- Strengthens the root of a spruce rotor blade where a single bolt holds it; one goes on each face of both blades.
- Datum: the bolt's axis; x toward the tip.
- The wood is 4 mm thick at the root, and the grip's fork is 5.05 wide.
- The blade's root is 16 wide, ±8 about the bolt, from x -9 to 12. The trailing edge then runs out to the full 32 mm chord at x 45, where any flat must have ended.
- A bush, 4 mm outside, passes through wood and doublers.
- The blade pulls 280 N outward whenever the rotor is at speed.
- Four a year.

Without help the bolt would try to shear a plug out of the wood's end: 280/(2 × 4 × 9) = 3.9 MPa along the grain, too near what spruce bears for a rotor blade. A metal skin on each face takes the bolt's pull and hands it to the wood over a wide glue joint.

The fork leaves 0.5 mm a side, so I cut the doubler by laser from 0.5 mm 6061-T6. The two skins take the bush at 280/(2 × 0.5 × 4) = 70 MPa. It follows the blade's outline from x = -9 to 28, with 6 mm corners at the inner end. That gives about 620 mm² of glue on each face, or 280/1,240 = 0.23 MPa. The hole is 4.05 mm, a close fit on the bush.

The part in FreeCAD (millimetres):

```python
"""Root doubler. Bonded to each face of the root, it takes the blade's pull from the bush into the wood."""

import FreeCAD as App
import Part
from FreeCAD import Vector

BLADE_CHORD = 32
BLADE_ROOT, BLADE_NECK = (9, 28, 45), 12  # length inside the bolt, end of the flat, start of the full chord
DOUBLER_T, BLADE_BUSH_D = 0.5, 4


def upright_edges(shape, points):
    """The edges through the thickness at the given corners (x, y)."""
    middles = [Vector(x, y, DOUBLER_T / 2) for x, y in points]
    return [e for e in shape.Edges if any(e.CenterOfMass.distanceToPoint(m) < 0.001 for m in middles)]


# The slope from the neck to the full chord is cut off at the end of the flat
slope = (BLADE_CHORD / 2) / (BLADE_ROOT[2] - BLADE_NECK)
end_y = BLADE_CHORD / 4 + slope * (BLADE_ROOT[1] - BLADE_NECK)

BLADE_PLAN = [
    (-BLADE_ROOT[0], -BLADE_CHORD / 4),
    (BLADE_ROOT[1], -BLADE_CHORD / 4),
    (BLADE_ROOT[1], end_y),
    (BLADE_NECK, BLADE_CHORD / 4),
    (-BLADE_ROOT[0], BLADE_CHORD / 4),
]

points = [Vector(x, y, 0) for x, y in BLADE_PLAN]
part = Part.Face(Part.makePolygon(points + points[:1])).extrude(Vector(0, 0, DOUBLER_T))

part = part.makeFillet(6, upright_edges(part, [BLADE_PLAN[0], BLADE_PLAN[4]]))
part = part.makeFillet(10, upright_edges(part, [BLADE_PLAN[3]]))

# Hole for the bush
part = part.cut(Part.makeCylinder((BLADE_BUSH_D + 0.05) / 2, DOUBLER_T + 2, Vector(0, 0, -1)))

result = part
Part.show(result)
```
